Some machines have a 73.03 mm recess for the motor's pilot, while the motor itself has one 50.76 mm across and 2.5 mm high; this part goes between the two and centres one on the other. Both sides share four M5 screws on a 69.6 mm square, the motor's shaft ends 31.75 mm in front of its own face and must still stand out at least 22 mm from the machine's, and neighbouring motors sit at 95 mm pitch. It passes on 6.9 N m and a 147 N belt pull, lies on dealers' shelves for long periods, may weigh up to 0.4 kg, and is needed 2,000 times a year.

The shaft allows 31.75 - 22 = 9.75 mm of thickness at most. At 6.6 mm the plate leaves 25.1 mm of shaft.

Mild steel suits it. The mass is 0.28 kg, inside the allowance, and the pilot stands knocks on the shelf better than aluminium. The price is rust, so it is oiled.

A laser cuts the 82.6 mm square blank with its 3.2 mm corners. A lathe then turns both faces, the 72.99 mm pilot, 2 mm high, and the 50.8 mm bore. The two diameters share one axis, and that is the part's whole job. The bore runs right through, so the motor's pilot enters with 0.04 mm of play and the shaft passes freely. Chamfers of 0.5 mm lead both pilots in. At 73.03 mm, as wide as the machine's recess, the plate's own pilot would have no play and might jam or not enter. So it is held to 72.98-73.00 mm, which gives 0.03 to 0.05 mm of play. Four 5.6 mm holes clear the M5 screws.

The model, in build123d:

```python
"""Front plate."""

import math
from build123d import *

LEAD_IN = 0.5
MOUNT_PITCH, MOUNT_D = 69.6, 5.6
PILOT_D = 50.8
PLATE_W, PLATE_T, PLATE_CORNER = 82.6, 6.6, 3.2
PLATE_PILOT_D, PLATE_PILOT_H = 72.99, 2  # 72.98 to 73.00, for play in the machine's 73.03 recess
PLATE_BORE = PILOT_D


def polar(radius, degrees):
    return radius * math.cos(math.radians(degrees)), radius * math.sin(math.radians(degrees))


MOUNT_HOLES = [polar(MOUNT_PITCH / math.sqrt(2), 45 + 90 * k) for k in range(4)]


def turned(outline):
    """The half section of a turned shape."""
    with BuildSketch(Plane.XZ) as section:
        with BuildLine():
            Polyline(*[(d / 2, z) for d, z in outline], close=True)
        make_face()
    return section.sketch


def to_axis(outline):
    return turned([(0, outline[0][1]), *outline, (0, outline[-1][1])])


PLATE_PILOT = [(PLATE_PILOT_D - 2 * LEAD_IN, -PLATE_PILOT_H), (PLATE_PILOT_D, LEAD_IN - PLATE_PILOT_H), (PLATE_PILOT_D, 0)]
PLATE_HOLE = [(PLATE_BORE + 2 * LEAD_IN, -PLATE_PILOT_H), (PLATE_BORE, LEAD_IN - PLATE_PILOT_H), (PLATE_BORE, PLATE_T - LEAD_IN), (PLATE_BORE + 2 * LEAD_IN, PLATE_T)]


def plate_outline():
    with BuildSketch() as outline:
        Rectangle(PLATE_W, PLATE_W)
        chamfer(outline.vertices(), PLATE_CORNER)
    return outline.sketch


with BuildPart() as plate:
    extrude(plate_outline(), PLATE_T)
    revolve(to_axis(PLATE_PILOT), Axis.Z)
    revolve(to_axis(PLATE_HOLE), Axis.Z, mode=Mode.SUBTRACT)
    with Locations(*MOUNT_HOLES):
        Hole(MOUNT_D / 2)

result = plate.part
```
